Pairs of these carry the four fingers of a toy hand on 4 mm pins, and stop each finger at 90° of curl. From the pin's axis, the back plate's underside is 9 mm up, with a 14.92 × 2.92 mm slot centred 12.5 mm behind; a palm plate, 3 mm thick, slides in from behind with its top 12 mm down, until its front edge is 13.3 mm behind; a cross tie with a 3 × 4 mm tenon arrives 14 mm behind, at pin height. The finger's side plate turns in the same plane: it leaves a radius of 6.2 mm free round the pin, its lower shoulder slopes 45° forward from the axis, and its upper edge slopes 53° forward from the vertical. Each piece takes 10 N from the pin and 11 N at the stop. Yearly need: 240,000.

Pin, stop and both plates act in one plane, so I cut the lug by laser from 3 mm plywood.

The eye has a radius of 5.5 mm, which clears the turning plate by 0.7 mm. Its hole is 3.92 mm, so the pin is held here and the finger turns on it. Below the eye, a shoulder slopes 45° backward. It meets the finger's shoulder after exactly 90°, over 3.7 mm: 11 N gives about 1 MPa. Above, the front edge reaches 9.2 mm ahead at its rounded tip and stays 5° clear of the straight finger.

A 15 mm barbed tab plugs into the back plate. A foot goes down 18 mm and has a notch, open to the rear, for the palm plate. The notch is 3.3 mm high, so the plate slides in freely, and then the lug can't drop out of its slot.

The part in build123d (millimetres):

```python
"""Knuckle lug."""

from math import radians, tan
from build123d import *

BOARD = 3  # the sheets are sorted to within 0.1, and the laser cuts to within 0.1
GRIP = 0.08  # a slot is so much smaller than its tab
BARB, BARB_L = 0.15, 1.2  # on both edges of a tab or notch: they bring the grip there to 0.38, and to 0.18 at the loose limit
SLIP = 0.3  # where boards only pass or catch each other
LEAD_IN = 0.5  # on the corners of each tab
CORNER = 1.5
TAB = 15
PIN_D = 4
FORK_HOLE = PIN_D - GRIP
EYE_R = 5.5
DROP = 12  # the pin's axis lies so far under the top of the back plate
UNDER = DROP - BOARD
KNUCKLE_CURL = 90
KNUCKLE_LAP = 10
CHEEK_BELOW = 7
LUG_TAB_BACK = 12.5
SPINE_BACK = 14
LUG_BACK, LUG_FOOT_FRONT, PALM_EDGE_BACK = 24, 8, 13
GUIDE_TENON = 4
PALM_TOP = -24
UP = 0
LEFT = 90


def both_edges(edge):
    return [*edge, *[(-x, y) for x, y in reversed(edge)]]


def tab(x, y, width, way=UP, reach=BOARD):
    """A tab that rises from (x, y), with lead-ins and barbs."""
    w, middle = width / 2, BOARD / 2
    edge = [(w, 0), (w, middle - BARB_L / 2), (w + BARB, middle), (w, middle + BARB_L / 2), (w, reach - LEAD_IN), (w - LEAD_IN, reach)]
    with Locations(Pos(x, y) * Rot(0, 0, way)):
        Polygon(*both_edges(edge), align=None)


def slot(x, y, wide, high):
    """The slot or mortise that grips a tab of this size."""
    with Locations((x, y)):
        Rectangle(wide - GRIP, high - GRIP, mode=Mode.SUBTRACT)


def notch(x, y, width, deep, way, grips=True):
    """An open slot with lead-ins that grips a board or neck between two barbs, or only catches it; (x, y) is its floor."""
    w, middle = (width - GRIP if grips else width + SLIP) / 2, (deep - LEAD_IN) / 2
    barb = [(w, middle - BARB_L / 2), (w - BARB, middle), (w, middle + BARB_L / 2)] * grips
    with Locations(Pos(x, y) * Rot(0, 0, way)):
        Polygon(*both_edges([(w, 0), *barb, (w, deep - LEAD_IN), (w + LEAD_IN, deep)]), align=None, mode=Mode.SUBTRACT)


def hole(x, y, d):
    with Locations((x, y)):
        Circle(d / 2, mode=Mode.SUBTRACT)


def round_off(sketch, corners, radius=CORNER):
    fillet([sketch.vertices().sort_by_distance(Vector(c))[0] for c in corners], radius)


def toe(pivot, lap, lean):
    """The front corners of the lug; the finger's side plate meets the lower shoulder."""
    return [(pivot - CHEEK_BELOW * tan(radians(lean)), -CHEEK_BELOW), (pivot, 0), (pivot + lap, UNDER)]


def guide_mortise(x, high=GUIDE_TENON):
    slot(x, 0, BOARD, high)


def fork_eye(pivot):
    """The eye of the lug, with the mortise for the cross tie behind it."""
    with Locations((pivot, 0)):
        Circle(EYE_R)
    hole(pivot, 0, FORK_HOLE)
    guide_mortise(pivot - SPINE_BACK)


foot = PALM_TOP + DROP - 2 * BOARD
with BuildPart() as part:
    with BuildSketch() as sketch:
        Polygon((-LUG_BACK, UNDER), (-LUG_BACK, foot), (-LUG_FOOT_FRONT, foot), (-LUG_FOOT_FRONT, -CHEEK_BELOW), *toe(0, KNUCKLE_LAP, KNUCKLE_CURL / 2), align=None)
        round_off(sketch, [(-LUG_BACK, foot), (-LUG_FOOT_FRONT, foot)])
        round_off(sketch, [(KNUCKLE_LAP, UNDER)], LEAD_IN)
        fork_eye(0)
        tab(-LUG_TAB_BACK, UNDER, TAB)
        notch(-PALM_EDGE_BACK, foot + 1.5 * BOARD, BOARD, LUG_BACK - PALM_EDGE_BACK, LEFT, grips=False)  # the palm plate locks it in
    extrude(amount=BOARD)

result = part.part
```
